Carrier for three swinging blades under a mower's deck, turning at 3,000 rpm with up to 0.35 N·m. 120,000 a year.

Datum: the plane of the blades' undersides on the spindle axis, z up.
- Spindle hub: Ø14 pilot, flange face at z 11 with a radius of 17, three M4 screws from below on radius 12. A nut under the pilot ends at z 1.8.
- Blades: 35 × 18 × 0.6 mm, pivots on radius 65.5, tips at radius 87. They need a free full turn and 0.4 mm of end play over their thickness, from z 0. Each pulls outward with 16 N. Their M4 shoulder screws need metal threads, 6 mm long.
- Deck: underside at z 20. A ring hangs from it, radius 24 to 26, down to z 13, to keep grass from the spindle.

Expect stones, wet clippings and owners changing blades.

Stones call for toughness and the blades for stiffness: PA6 with 30 % glass gives both at low weight, and it moulds in one shot.

The disc is dished. Its middle lies at z 8 to 11, so the screw heads and the nut stay above the blades' plane. Further out it drops to z 2, close over the blades. The underside is smooth, and the blades can swing right round under it. They don't hide there: with its tip turned inward, a blade's heel still reaches a radius of at least 79, 3 mm past the rim.

Three thick bosses take M4 inserts, set in from below. Their pads end at z 1, which with a 0.6 mm blade leaves the 0.4 mm of end play.

The rim has a radius of 76, so the blades stand about 11 mm out and the plastic stays behind them. It turns up to z 7 as a stiffening lip.

On top, a ring from radius 27.8 rises to z 16. It overlaps the deck's ring by 3 mm, with nearly 2 mm between them, and makes a labyrinth against grass.

The model, in build123d:

```python
"""Cutting disc."""

import math
from build123d import *

DRAFT = 1.0
DISC_R = 76
PIVOT_R = 65.5
HUB_SCREW_R = 12


def tan(degrees):
    return math.tan(math.radians(degrees))


def outline(corners, z=0, grow=0):
    """A closed wire through corners (x, y, radius), anticlockwise, grown outward by grow."""
    edges, turns = [], []
    for k, (x, y, *r) in enumerate(corners):
        here = Vector(x, y, z)
        before = (here - Vector(*corners[k - 1][:2], z)).normalized()
        after = (Vector(*corners[(k + 1) % len(corners)][:2], z) - here).normalized()
        out = Vector(before.Y + after.Y, -before.X - after.X) / (1 + before.dot(after))
        here += out * grow
        if r and r[0]:
            hand = math.copysign(1, before.cross(after).Z)
            radius, half = max(r[0] + hand * grow, 0.3), math.radians(before.get_angle(after)) / 2
            run = radius * math.tan(half)
            turns.append((here - before * run, here - out.normalized() * hand * radius * (1 / math.cos(half) - 1), here + after * run))
        else:
            turns.append((here,))
    for turn, following in zip(turns, turns[1:] + turns[:1]):
        if len(turn) == 3:
            edges.append(Edge.make_three_point_arc(*turn))
        edges.append(Edge.make_line(turn[-1], following[0]))
    return Wire(edges)


def post(x, y, z0, z1, d, draft=DRAFT):
    """A boss or cored hole along z: d across at z0, narrower toward z1."""
    seat, height = Plane((x, y, z0), z_dir=(0, 0, z1 - z0)), abs(z1 - z0)
    return Solid.make_cone(d / 2, d / 2 - height * tan(draft), height, seat) if draft else Solid.make_cylinder(d / 2, height, seat)


def section(corners):
    """A half section in (radius, z), to revolve about z."""
    return Plane.XZ * Face(outline(corners))


with BuildPart() as part:
    revolve(section([(7.1, 8), (30, 8, 8), (49, 2, 8), (DISC_R, 2), (DISC_R - 0.1, 7), (DISC_R - 2, 7), (DISC_R - 2.1, 5), (49.5, 5, 5), (30.5, 11), (29.6, 11), (29.4, 16), (27.8, 16),
                     (27.6, 11), (7.1, 11)]), Axis.Z)
    with PolarLocations(PIVOT_R, 3):
        add([post(0, 0, 3, 10.5, 10.5), post(0, 0, 3, 1, 14, 20)])
        add(post(0, 0, 1, 9, 5, 0), mode=Mode.SUBTRACT)
    with PolarLocations(HUB_SCREW_R, 3):
        Cylinder(2.25, 50, mode=Mode.SUBTRACT)

result = part.part
```
